Floor piece of a docking station for a cleaning robot. Datum: floor, middle of the tower's front; x left, y rear, z up.
- The robot (34 N) backs up a 7° slope through y −44, z 28.5. Its 70 × 20 mm tyres stop there at x ±117.5 and must stay, unpowered and wet. Two charging contacts push it downhill with 1.5 N each.
- A removable ramp joins at y −60, with clips at x ±128 that hook in 13 mm behind the joint, and the rear cover's screws come at x ±100, y 197, z 40.
- A wash tray 262 mm wide lies from y −9 to 124, its underside 4.2 mm below the slope. All waste water must reach a hose at (12, 116).
- Dust travels from a port at y −23 to 1, 39 mm wide, to a 34 mm bore duct at (−60, 166), z 50, through a way at least 16 mm high.
- Three pumps and a valve in 30.2 mm rubber sleeves stand at (112, 166), (14, 178), (−22, 178), (70, 178).
- The tower, 135 N when full, fixes at (−100, 141), (24, 141), (100, 141), z 50.
- Side walls leave 285 mm.
- 60,000 a year.

One piece has to be ramp, basin, air duct and pump bench, so it is an ABS injection moulding: a ribbed shell about 2.5 mm thick, open underneath and parted on the floor.

The slope ends in a level platform at z 50 for pumps and tower. Grooves 3 mm wide, every 7 mm, give wet tyres an edge. The robot pulls downhill with 34 N × sin 7° = 4.1 N and the contacts push with 3 N, 7.1 N in all, so a chock stands ahead of each tyre, 1.8 mm high at its inner end and 1.4 mm at its outer. At the tyre's middle it is 1.6 mm high, meets the tyre at acos(33.4 / 35) = 17.4° and holds tan 17.4° = 0.31 of the load on it, so the two tyres must carry 23 N of the robot's 34 N. Its mop pads and caster bear a share too, so the load on the tyres must be weighed on a docked robot before the mould is made; if it is less than 23 N, the chocks must be higher. Each chock stands partly over a groove 0.7 mm deep, and its draft raises its foot by 0.44 mm toward the outer end. The foot therefore goes 1.2 mm deep at the inner end, and so 0.76 mm at the outer; one that starts 0.5 mm deep would leave a slit 0.2 to 0.6 mm high under it that the mould can't form.

The basin's floor falls 1% to a sump 20 mm across and 8 mm deep at the hose. The dust way passes beneath the basin. It is moulded open from below and closed by a welded plate, which leaves 17.8 mm of height. The sump lies 52 mm off the way's axis, so it doesn't narrow it.

A spigot 33.9 mm across takes the duct. Rings of 29.7 mm bore squeeze the pump sleeves. Eight posts carry the tray.

The model, in build123d:

```python
"""Base."""

import math
from build123d import *

WALL = 2.2
DRAFT, DEEP = 1, 0.6  # degrees; DEEP on tall walls
BIG = (6.2, 2.3, 3.2)
EMPTYING_PORT = (-19.5, 19.5, 21, 45)
INNER_BACK = 197
RAMP_SEAM = -60
RAMP_ANGLE = 7
DOCK_Y, DOCK_Z = -44, 28.5  # the ramp under the robot's axle
TRACK, TRACK_PITCH, RAMP_CLIP_X, RAMP_CLIP_LONG = (97, 139), 7, 128, 14
PLATFORM_Z, BASIN_Z, BASIN_FALL, SUMP_Z, SUMP_D = 50, 23, 0.01, 15, 20  # the basin's floor falls to a sump
BASIN = [(-135, -13, 25), (-38, -13, 8), (-26, 8, 6), (26, 8, 6), (38, -13, 8), (135, -13, 25), (135, 129, 25), (-135, 129, 25)]
CHANNEL = [(0, -11, 27), (-60, 166, 22)]  # dust way under the basin
FRAME_SCREWS = [(-100, 141), (24, 141), (100, 141)]
PILLARS = [(-128, 176), (128, 176)]
BACK_SCREWS = [(x, z) for x, y in PILLARS for z in (160, 305)] + [(-100, 40), (100, 40), (0, 318.5)]
SUMP_AT = (12, 116)
PUMPS = [(112, 166), (14, 178), (-22, 178), (70, 178)]  # clean water, detergent, air, diverter valve
DUCT_D = 38


def polar(r, angle, x=0, y=0):
    return x + r * math.cos(math.radians(angle)), y + r * math.sin(math.radians(angle))


def outline(corners, inset=0):
    """A polygon of corners (x, y) or (x, y, radius), moved inward by inset."""
    if sum(a[0] * b[1] - a[1] * b[0] for a, b in zip(corners, [*corners[1:], corners[0]])) < 0:
        corners = corners[::-1]
    runs = []
    for k, corner in enumerate(corners):
        before, here, after = (Vector(*corners[(k + i) % len(corners)][:2]) for i in (-1, 0, 1))
        u, v = (here - before).normalized(), (after - here).normalized()
        turn = math.atan2(u.cross(v).Z, u.dot(v))
        inward = Vector(-u.Y - v.Y, u.X + v.X).normalized()
        here += inward * (inset / math.cos(turn / 2))
        r = max(corner[2] - math.copysign(1, turn) * inset, 0) if len(corner) > 2 and corner[2] else 0
        reach = r * abs(math.tan(turn / 2))
        runs.append((here - u * reach, here + inward * math.copysign(r / math.cos(turn / 2) - r, turn), here + v * reach))
    edges = []
    for (a, middle, b), (c, _, _) in zip(runs, [*runs[1:], runs[0]]):
        edges += [Edge.make_three_point_arc(a, middle, b)] if (b - a).length > 1e-6 else []
        edges += [Edge.make_line(b, c)] if (c - b).length > 1e-6 else []
    return Face(Wire(edges))


def corners_of(x0, x1, y0, y1, r=0):
    (x0, x1), (y0, y1) = sorted((x0, x1)), sorted((y0, y1))
    return [(x0, y0, r), (x1, y0, r), (x1, y1, r), (x0, y1, r)]


def rect(x0, x1, y0, y1, r=0, inset=0):
    return outline(corners_of(x0, x1, y0, y1, r), inset)


def disc(d, x=0, y=0):
    return Face(Wire.make_circle(d / 2, Plane((x, y, 0)))).rotate(Axis((x, y, 0), (0, 0, 1)), 37)


def belt(circles, inset=0):
    """The outline round circles (x, y, radius), listed anticlockwise."""
    circles = [(x, y, r - inset) for x, y, r in circles]
    pairs = list(zip(circles, [*circles[1:], circles[0]]))
    normals = [math.degrees(math.atan2(b[1] - a[1], b[0] - a[0]) - math.acos((a[2] - b[2]) / math.dist(a[:2], b[:2]))) for a, b in pairs]
    edges = []
    for k, ((x, y, r), (x2, y2, r2)) in enumerate(pairs):
        sweep = (normals[k] - normals[k - 1]) % 360
        edges.append(Edge.make_three_point_arc(*(polar(r, normals[k] - sweep * f, x, y) for f in (1, 0.5, 0))))
        edges.append(Edge.make_line(polar(r, normals[k], x, y), polar(r2, normals[k], x2, y2)))
    return Face(Wire(edges))


def both(points):
    return [(s * x, *rest) for s in (1, -1) for x, *rest in points]


def prism(sketch, start, end, draft=DRAFT, on="Z"):
    if on == "Y":
        start, end = -start, -end
    solid = Solid.extrude(sketch.moved(Pos(0, 0, start)), (0, 0, end - start))
    if draft:
        sides = [f for f in solid.faces() if abs(f.normal_at().Z) < 0.5]
        solid = solid.draft(sides, Plane((0, 0, start), z_dir=(0, 0, end - start)), draft)
    return solid.moved({"X": Plane.YZ, "Y": Plane.XZ, "Z": Plane.XY}[on].location)


def pad(sketches, start, end, draft=DRAFT, on="Z", mode=Mode.ADD):
    add([prism(s, start, end, draft, on) for s in (sketches if isinstance(sketches, list) else [sketches])], mode=mode)


def pocket(sketches, start, end, draft=DRAFT, on="Z"):
    pad(sketches, start, end, draft, on, Mode.SUBTRACT)


def fence(outer, inner, start, end, draft=DRAFT, on="Z"):
    """A wall between two outlines that thins toward its end."""
    add(prism(outer, start, end, draft, on) - prism(inner, start, end, -draft, on))


def posts(points, d, start, end, draft=DRAFT, on="Z"):
    pad([disc(d, *p[:2]) for p in points], start, end, draft, on)


def holes(points, d, start, end, draft=0, on="Z"):
    pocket([disc(d, *p[:2]) for p in points], start, end, draft, on)


def lathe(profile, at=(0, 0)):
    """The solid of a profile of (radius, z) about an upright axis."""
    return Solid.revolve(outline(profile).moved(Plane.XZ.location), 360, Axis.Z).moved(Pos(*at) * Rot(0, 0, 53))


DOCK = Pos(0, DOCK_Y, DOCK_Z) * Rot(RAMP_ANGLE, 0, 0)


def ramp_z(y):
    return DOCK_Z + (y - DOCK_Y) * math.tan(math.radians(RAMP_ANGLE))


def wedge(y0, y1, below=0, flat=PLATFORM_Z):
    """All that lies under the ramp's slope and the platform behind it, lowered by below."""
    knee = DOCK_Y + (flat - DOCK_Z) / math.tan(math.radians(RAMP_ANGLE))
    top = [(y1, ramp_z(y1) - below)] if y1 < knee else [(y1, flat - below), (knee, flat - below)]
    return prism(outline([(y0, -5), (y1, -5), *top, (y0, ramp_z(y0) - below)]), -160, 160, 0, "X")


def tracks(y0, y1):
    """Grooves across both wheel tracks, between y0 and y1 along the slope."""
    rows = [y for y in range(-30 * TRACK_PITCH + 2, 40, TRACK_PITCH) if y0 < y < y1]
    add([prism(rect(s * TRACK[0], s * TRACK[1], y, y + 3), 0.5, -0.7, 15).moved(DOCK) for y in rows for s in (1, -1)], mode=Mode.SUBTRACT)


def basin(wall=0):
    """The room in the wash basin and its sump, grown by wall."""
    fall = [(0, SUMP_Z - wall), (SUMP_D / 2 + wall - 0.2, SUMP_Z - wall), (SUMP_D / 2 + wall, BASIN_Z - wall), (210, BASIN_Z - wall + 200 * BASIN_FALL), (210, 70), (0, 70)]
    return prism(outline(BASIN, -wall), 60, 5) & lathe(fall, SUMP_AT)


plan = (-141.2, 141.2, RAMP_SEAM + 0.3, INNER_BACK + 0.6, 5)
duct = CHANNEL[1][:2]
with BuildPart() as part:
    add(prism(rect(*plan), 0, 60) & wedge(-70, 210))
    under = prism(rect(*plan, 2.4), 0, 60) & wedge(-70, 210, 2.5)
    under -= basin(WALL)
    ribs = [prism(rect(x - 1, x + 1, -70, 210), 50, 0, 0.55) for x in (-112, 52, 120)] + [prism(rect(-150, 150, y - 1, y + 1), 50, 0, 0.55) for y in (60,)]
    lugs = [prism(rect(x - 3.4, x + 3.4, INNER_BACK - 11.5, INNER_BACK + 1), PLATFORM_Z, z - 3.6, DEEP) for x, z in BACK_SCREWS[4:6]]
    lugs += [prism(rect(s * (RAMP_CLIP_X + 1.2), s * (RAMP_CLIP_X + 3.6), RAMP_SEAM, RAMP_SEAM + RAMP_CLIP_LONG - 0.9), 30, 0, 0.55) for s in (1, -1)]  # the ramp's catches
    channel = prism(belt(CHANNEL, -2.5), PLATFORM_Z, 3, DEEP)
    add(under.cut(*ribs, *lugs, channel).solids(), mode=Mode.SUBTRACT)
    add(under & prism(belt(CHANNEL), 0, PLATFORM_Z, DEEP), mode=Mode.SUBTRACT)
    pocket(belt(CHANNEL, -3), 0, 3)
    # wash basin, with the posts under its tray
    add(basin(), mode=Mode.SUBTRACT)
    posts(both([(120, 20), (120, 100), (45, 0), (45, 115)]), 4.4, BASIN_Z + 0.1, 50)
    add([prism(disc(6, x, y), 60, 20, 0) - wedge(-70, 210, 4.2, 60) for x, y in both([(120, 20), (120, 100), (45, 0), (45, 115)])], mode=Mode.SUBTRACT)
    # emptying port, and the spigot of the dust duct
    x0, x1, y0, y1 = EMPTYING_PORT
    pocket(rect(x0 + 1, x1 - 1, DOCK_Y + y0, DOCK_Y + y1 - 1, 6), 40, 26)
    posts([duct], DUCT_D - 4.1, PLATFORM_Z - 1, PLATFORM_Z + 10, DEEP)
    holes([duct], DUCT_D - 8, PLATFORM_Z - 3, PLATFORM_Z + 10, DEEP)
    for p in PUMPS:
        fence(disc(34, *p), disc(29.7, *p), PLATFORM_Z - 1, PLATFORM_Z + 14, DEEP)
    holes(FRAME_SCREWS, BIG[2], PLATFORM_Z, PLATFORM_Z - 3)
    holes(BACK_SCREWS[4:6], BIG[1], INNER_BACK + 1, INNER_BACK - 9.5, on="Y")
    pocket([rect(x - 1.5, x + 1.5, INNER_BACK - 9.5, INNER_BACK - 2) for x, z in BACK_SCREWS[4:6]], PLATFORM_Z, BACK_SCREWS[4][1] + 3.4)  # cores the lugs
    pocket([rect(s * (RAMP_CLIP_X - 4), s * (RAMP_CLIP_X + 1.2), RAMP_SEAM - 1, RAMP_SEAM + 5) for s in (1, -1)], 0, 13)
    tracks(-15, 24)
    chock = outline([(-13.1, -1.2), (-10.5, -1.2), (-11.3, 1.8), (-12.3, 1.8)])  # holds the docked wheels on the slope; the tyres give as they roll over it. Its foot stays below the groove's floor along its whole draft
    add([prism(chock, s * 105, s * 130, DRAFT, "X").moved(DOCK) for s in (1, -1)])

result = part.part
```
